The top edge of a robot's glass screen disappears into a hollow arm, where it must be held softly from behind. The pane there is 3 mm thick and 350 mm long. Four M3 threads lie in one row 6 mm above its edge, 95 and 145 mm to each side of the row's middle, in welded seats that may be half a millimetre out.

Spacers 7 mm long and 6 across stand on them and set how far the foam tape on both faces of the glass is squeezed. Circuit boards begin 13 mm above the row, and the arm's lower edge is 17 below it. Behind the glass the back cover's lip, 1.2 mm thick, stands along the inside of that edge. The glass may press back with up to 100 N anywhere along its length. We need 200 a year.

One straight bar over all four spacers spreads the hold along the glass. It is sawn from 20 x 5 mm 6061-T6 flat and drilled, 330 mm long.

The worst place is the 190 mm between the inner screws. There 100 N gives 4,750 N mm on a section of 83 mm³, so 57 MPa, and a bow of about 1 mm.

The holes sit 5 mm off the bar's middle, toward the top. That lets the bar reach 9 mm down over the glass while the screws pass above its edge, and its top stays 8 mm below the boards. Its lower edge has only 0.8 mm to the cover's lip, and a low seat and the play in the holes can together drop it by 1 mm. So the bar is held up against the screws while they are tightened. The holes are 4 mm for M3 screws, which takes up the error of the welded seats. As the bar stops on the spacers, tightening can't crush the foam or overload the glass.

CAD program (CadQuery, mm):

```python
"""Arm clamp. The face that lies on the spacers is z = 0, with the origin at its middle, 5 mm below the row of threads.
The bar's length runs along y and its top looks toward -x. Heights in the constants are above the floor."""

import cadquery as cq

WELD_PLAY = 1
BOOM_SEATS = (135, 375)
BOOM_SCREW_V = 1729
BOOM_SCREW_PITCH = 50
BAR_T = 5
BOOM_BAR = (330, 20, 1724)  # length, width and height of its middle


def grid(dx, dy, nx, ny, at=(0, 0)):
    return [(at[0] + (i - (nx - 1) / 2) * dx, at[1] + (j - (ny - 1) / 2) * dy) for i in range(nx) for j in range(ny)]


BOOM_SCREWS = [p for u in BOOM_SEATS for p in grid(BOOM_SCREW_PITCH, 0, 2, 1, (u, BOOM_SCREW_V))]
BOOM_BAR_U = sum(BOOM_SEATS) / 2
BOOM_BAR_HOLES = [(BOOM_BAR[2] - v, BOOM_BAR_U - u) for u, v in BOOM_SCREWS]
w = BOOM_BAR[1]
length = BOOM_BAR[0]
holes = BOOM_BAR_HOLES

bar = (
    cq.Workplane("XY")
    .box(w, length, BAR_T, centered=(True, True, False))
    .faces(">Z")
    .workplane(origin=(0, 0, 0))
    .pushPoints(holes)
    .hole(3 + WELD_PLAY)
)

result = bar
```
